The index and ring fingers of a prosthetic hand end in soft caps. Each cap needs a stiff core that joins it to the finger.

- Datum: the last joint's axis, x toward the tip.
- The finger ends in a flat metal stem, 8 mm wide and 4 mm thick, from x = 5.5 to 16. At its root both flat sides have a 1.6 mm radius, which the socket's mouth must make room for. A 2 mm cross pin, 10 mm long, is pressed through it at x = 10 after the core is on.
- With its cap the fingertip is 13.8 mm wide, 12.2 mm thick and ends near x = 32. From x = 14 it bends 20° toward the palm.
- The cap is silicone, 1.2 mm thick once stretched on. It must not pull off, and nothing else holds it.
- Worst load: 50 N on the pad at x = 25.
- Keep it light, since it swings at the finger's end.
- Quantity: 300 a year.

A bent, rounded, hollow shape in 300 pieces a year suits sintered PA12: no mould, and the inside costs nothing extra.

The outside follows the fingertip 1.2 mm under its skin. A groove 2 mm wide and 0.8 mm deep runs all round at x = 18 to 20. A bead inside the cap drops into it and keeps the cap on without glue.

A socket takes the stem with 0.15 mm a side, and a flared mouth guides it in. Round the stem the core is solid. The 50 N load makes 0.7 N m there, about 7 MPa where the nylon bears on the metal. The pin's hole is 2.1 mm, so the pin is tight only in the metal, and the stretched cap covers its ends.

Beyond x = 16 the core is hollow with a 2 mm wall, 1.2 mm under the groove. The socket runs 0.3 mm into this hollow, so loose powder comes out through it.

The model, in CadQuery:

```python
"""Tip core."""

import math
from itertools import accumulate
import cadquery as cq


def polar(radius, angle):
    return radius * math.cos(math.radians(angle)), radius * math.sin(math.radians(angle))


SINTER_GAP = 0.15  # a side, between sintered nylon and metal
LINK_PIN_D = 2
MIDDLE_W = 8
MIDDLE_END = 5.5
STEM_H, STEM_END, STEM_PIN_X = 4, 16, 10
TIP_LENGTHS = {"index": 33, "middle": 38.5, "ring": 33, "little": 28.5}
TIP_W, TIP_H, TIP_BEND, TIP_BEND_AT, TIP_SKIN = 13.8, 12.2, 20, 14, 1.2
TIP_CORE_WALL = 2  # beyond the stem
TIP_GROOVE, TIP_GROOVE_H = (18, 20), 0.8  # round the core, for the bead that keeps the tip on
OVAL = 2.6


def block(x0, x1):
    """A box across the whole finger, from x0 to x1."""
    return cq.Workplane("YZ", origin=(x0, 0, 0)).rect(30, 30).extrude(x1 - x0)


def oval(x, half, v0, v1, count=16, seam=235):
    """A full oval across the finger at x. Fullness 2 is an ellipse, 6 nearly square."""
    mid, high, fine = (v0 + v1) / 2, (v1 - v0) / 2, []
    for k in range(1441):
        c, s = polar(1, seam + k / 4)
        fine.append((half * math.copysign(abs(c) ** (2 / OVAL), c), mid + high * math.copysign(abs(s) ** (2 / OVAL), s)))
    run, points, i = [0, *accumulate(math.dist(a, b) for a, b in zip(fine, fine[1:]))], [], 0
    for k in range(count):
        while run[i + 1] < run[-1] * k / count:
            i += 1
        share = (run[-1] * k / count - run[i]) / (run[i + 1] - run[i])
        points.append(cq.Vector(x, *(a + (b - a) * share for a, b in zip(fine[i], fine[i + 1]))))
    edge = cq.Edge.makeSpline(points, periodic=True, parameters=list(range(count + 1)))
    return cq.Wire.assembleEdges([edge])


def even(rows, count, steps):
    """Rows at even steps, on curves that pass through the given ones without overshooting them."""
    rates = [[(v - u) / h for u, v in zip(a, b)] for a, b, h in zip(rows, rows[1:], steps)]
    slopes = [rates[0], *([2 * p * q / (p + q) if p * q > 0 else 0 for p, q in zip(a, b)] for a, b in zip(rates, rates[1:])), rates[-1]]
    out = []
    for i in range(count):
        s, k = i * sum(steps) / (count - 1), 0
        while k < len(steps) - 1 and s > steps[k]:
            s, k = s - steps[k], k + 1
        t, h = s / steps[k], steps[k]
        out.append([(1 + 2 * t) * (1 - t) ** 2 * a + t * (1 - t) ** 2 * h * p + t * t * (3 - 2 * t) * b + t * t * (t - 1) * h * q
                    for a, b, p, q in zip(rows[k], rows[k + 1], slopes[k], slopes[k + 1])])
    return out


def spans(rows, sizes):
    return [math.hypot(b[0] - a[0], max(abs(v - u) for u, v in zip(a[1:sizes + 1], b[1:sizes + 1]))) for a, b in zip(rows, rows[1:])]


def digit(rows):
    """A smooth finger end through rows of (x, half width, back, pad side)."""
    return cq.Workplane(obj=cq.Solid.makeLoft([oval(*row) for row in even(rows, 16, spans(rows, 3))]))


def tip_rows(length, inset):
    """A fingertip's rows, so far inside its skin: straight at first, then bent toward the palm, with a round end."""
    end = TIP_BEND_AT + (length - TIP_BEND_AT) * math.cos(math.radians(TIP_BEND))
    dome, rows = 6.5, []
    stations = [(MIDDLE_END, 0.98), (TIP_BEND_AT - 2, 1), (end - dome, 1)] + [(end - dome + (dome - inset) * math.sin(math.radians(a)), math.cos(math.radians(a))) for a in (25, 45, 62, 78)]
    for x, full in stations:
        rise = max(x - TIP_BEND_AT, 0) * math.tan(math.radians(TIP_BEND)) - 0.2
        high = (TIP_H / 2 - inset - 0.5 * (x > TIP_BEND_AT)) * full
        rows.append((x, (TIP_W / 2 - inset) * full, rise - high, rise + high))
    return rows


def grooved_digit(length, inset):
    ring = block(*TIP_GROOVE).cut(digit(tip_rows(length, inset + TIP_GROOVE_H)))
    return digit(tip_rows(length, inset)).cut(ring)


length = TIP_LENGTHS["index"]

hollow = digit(tip_rows(length, TIP_SKIN + TIP_CORE_WALL)).cut(block(0, STEM_END))

# socket for the stem, with its lead-in
half = STEM_H / 2 + SINTER_GAP
socket = (
    cq.Workplane("XZ")
    .polyline([
        (MIDDLE_END - 0.1, -half - 1.2),
        (MIDDLE_END + 1.2, -half),
        (STEM_END + 0.3, -half),
        (STEM_END + 0.3, half),
        (MIDDLE_END + 1.2, half),
        (MIDDLE_END - 0.1, half + 1.2),
    ])
    .close()
    .extrude(MIDDLE_W / 2 + SINTER_GAP, both=True)
)
cross_hole = cq.Workplane("XZ").center(STEM_PIN_X, 0).circle((LINK_PIN_D + 0.1) / 2).extrude(20, both=True)

result = grooved_digit(length, TIP_SKIN).cut(hollow).cut(socket).cut(cross_hole)
```
